Please design the part at the middle of a hand-held puzzle cube. It holds six screws, one along each of ±X, ±Y and ±Z, and everything else in the cube hangs on them.

All positions are from the cube's middle. The screws are M3 × 0.5 steel, 20 mm long under the head, with only the last 8 mm threaded and a 0.5 mm chamfer at the tip. As set, a tip lies at 5 mm. The owner can turn each screw one turn in or out, which moves it 0.5 mm, and it must then stay put while a sleeve spins on its plain shank. No nut or locking compound can be reached. The sleeves end 14 mm out on all six axes; stay clear of them.

A spring pulls each screw outward with up to 6.4 N, and prising at the cube can raise that to 21 N. Expect silicone oil and indoor temperatures. We need 200,000 a year.

The screws have to grip without a nut and still be adjustable, so they form their own thread in plastic. Strength hardly matters: 21 N over 5.7 mm of thread is 21 / (π × 3 × 5.7) = 0.4 MPa. What counts is a tough material that keeps squeezing the thread and doesn't crack, hence PA6.

The part is a cross of six round arms, each ending at 12 mm. At the tightest setting the thread ends at 12.5 mm, so the plain shank never enters the hole. At the loosest, 6.5 mm of screw remains inside.

Pilot holes are 2.6 mm at the mouth, with a lead-in, and 10.2 mm deep. Their floors lie 2.7 mm beyond the deepest tip, and no two holes meet.

It is injection moulded, parted through the X and Y arms. These are 6.4 mm thick and need no draft; side pins core their holes. The Z arms lie along the pull and taper by 1° from 6.2 mm. All pilots taper by 0.6° to free their pins.

The part in OpenSCAD (millimetres):

```openscad
// Core.

$fn = 96;

DRAFT = 1;
BORE_DRAFT = 0.6;
ARM_D = 6.4;
UPRIGHT_D = 6.2;
ARM_L = 12;
PILOT_D = 2.6;
PILOT_L = 10.2;
PITCH = 0.5;
PIVOT_D = 3.2;

eps = 0.01;

module upright() {
    cylinder(h = ARM_L, r1 = UPRIGHT_D / 2, r2 = UPRIGHT_D / 2 - ARM_L * tan(DRAFT));
}

module bore() {
    translate([0, 0, -ARM_L - eps]) {
        cylinder(
            h = PILOT_L + eps,
            r1 = PILOT_D / 2 + eps * tan(BORE_DRAFT),
            r2 = PILOT_D / 2 - PILOT_L * tan(BORE_DRAFT)
        );
        // lead-in for the screw
        cylinder(h = PITCH + eps, r1 = PIVOT_D / 2 + eps, r2 = PIVOT_D / 2 - PITCH);
    }
}

difference() {
    union() {
        rotate([0, 90, 0]) cylinder(h = 2 * ARM_L, d = ARM_D, center = true);
        rotate([90, 0, 0]) cylinder(h = 2 * ARM_L, d = ARM_D, center = true);

        for (a = [0, 180])
            rotate([a, 0, 0]) upright();
    }

    // one bore from each of the six ends, towards the centre
    for (r = [[0, 0, 0], [180, 0, 0], [0, 90, 0], [0, -90, 0], [-90, 0, 0], [90, 0, 0]])
        rotate(r) bore();
}
```
